Each feeler of a spider figure has to come off its drive shaft for service. This part joins the feeler's root rod to the shaft.

- Datum: the outer face of the shaft's bearing ring, which the part may touch.
- The shaft is 9.98 mm across and ends 18 mm out. It has a flat, 4 mm from its axis and 10 mm long, centred 5 mm out.
- The root rod is 6 mm across. Its axis crosses the shaft's axis 28 mm out, at 65 degrees to it, leaning outwards on the side that the flat faces. It reaches 3.5 mm past the crossing.
- Round that crossing the foam leaves a hollow of 13 mm radius, entered through a passage up to 24 mm wide.
- The feeler folds under a hand, so the torque stays near 0.5 N m.
- 80 a year.

Shaft and rod meet at an angle, so the hub is a turned bar with a slanting hole for the rod. It is 22 mm across and 38 long, and its far end stays within 11.5 mm of the crossing.

The shaft's bore is 10 mm wide and 19.5 deep, which clears the shaft's end by 1.5 mm. An M5 set screw, 5 mm from the face, bears on the flat. It pushes square to the flat, so its lever about the shaft's axis is only half its 3.5 mm tip, 1.75 mm. At 0.5 N m it sees about 290 N, which is little for an M5 screw. Loosening it frees the feeler.

The outer end is a cone of 25 degrees, square to the rod, so the 6.1 mm drill starts on a face that doesn't push it aside. An M4 thread along the hub's axis takes a second screw, which holds the rod. Free-cutting steel suits all this turning, drilling and tapping. Zinc plating protects it.

The model, in CadQuery:

```python
"""Palp hub."""

import math
import cadquery as cq

PALP_AT = (-122, 70)
PALP_SPLAY = 25
PLATE_T = 6
SPINE_TUBE = (40, 30, 2, 3)
STUB_ROOT = 3.5
BORE = 10
LEAD_IN = 0.5
HUB_D, HUB_L, HUB_BORE_L, HUB_SCREW_Z, HUB_CONE_Z = 22, 38, 19.5, 5, 25.5
HUB_PILOT, STUB_HOLE, HUB_TAP_L, DRILL_POINT = 9.8, 6.1, 12, 0.3
BEARING_UNIT = (60, 36, 45, 7, 5.5, 12, 16, 15)  # KFL000: long, wide, bolts, hole, flange, housing, overall, inner ring
CHEEK_IN = SPINE_TUBE[0] / 2
CHEEK_OUT = CHEEK_IN + PLATE_T
HUB_Y = CHEEK_OUT + BEARING_UNIT[6]
HUB_STUB_Z = PALP_AT[1] - HUB_Y
HUB_TIP_R = HUB_D / 2 - (HUB_L - HUB_CONE_Z) * math.tan(math.radians(PALP_SPLAY))  # the cone is square to the stub

floor = HUB_BORE_L + 0.5
hub = (
    cq.Workplane("XZ")
    .polyline([
        (BORE / 2 + LEAD_IN, 0), (HUB_D / 2 - LEAD_IN, 0), (HUB_D / 2, LEAD_IN), (HUB_D / 2, HUB_CONE_Z), (HUB_TIP_R, HUB_L), (0, HUB_L),
        (0, floor + DRILL_POINT * HUB_PILOT), (HUB_PILOT / 2, floor), (HUB_PILOT / 2, HUB_BORE_L), (BORE / 2, HUB_BORE_L), (BORE / 2, LEAD_IN),
    ])
    .close()
    .revolve(360, (0, 0, 0), (0, 1, 0))
)

# M4, for the screw that holds the stub
top = cq.Workplane("XY", origin=(0, 0, HUB_L))
hub = hub.cut(top.circle(2).extrude(-HUB_TAP_L))
hub = hub.cut(top.circle(1.65).extrude(-HUB_L / 2))

stub_hole = (
    cq.Workplane("XZ")
    .polyline([(0, -DRILL_POINT * STUB_HOLE), (STUB_HOLE / 2, 0), (STUB_HOLE / 2, HUB_D), (0, HUB_D)])
    .close()
    .revolve(360, (0, 0, 0), (0, 1, 0))
    .translate((0, 0, -STUB_ROOT - 0.5))
    .rotate((0, 0, 0), (0, 1, 0), 90 - PALP_SPLAY)
    .translate((0, 0, HUB_STUB_Z))
)
hub = hub.cut(stub_hole)

hub = hub.cut(cq.Workplane("YZ", origin=(0, 0, HUB_SCREW_Z)).circle(2.5).extrude(HUB_D))  # M5

result = hub
```
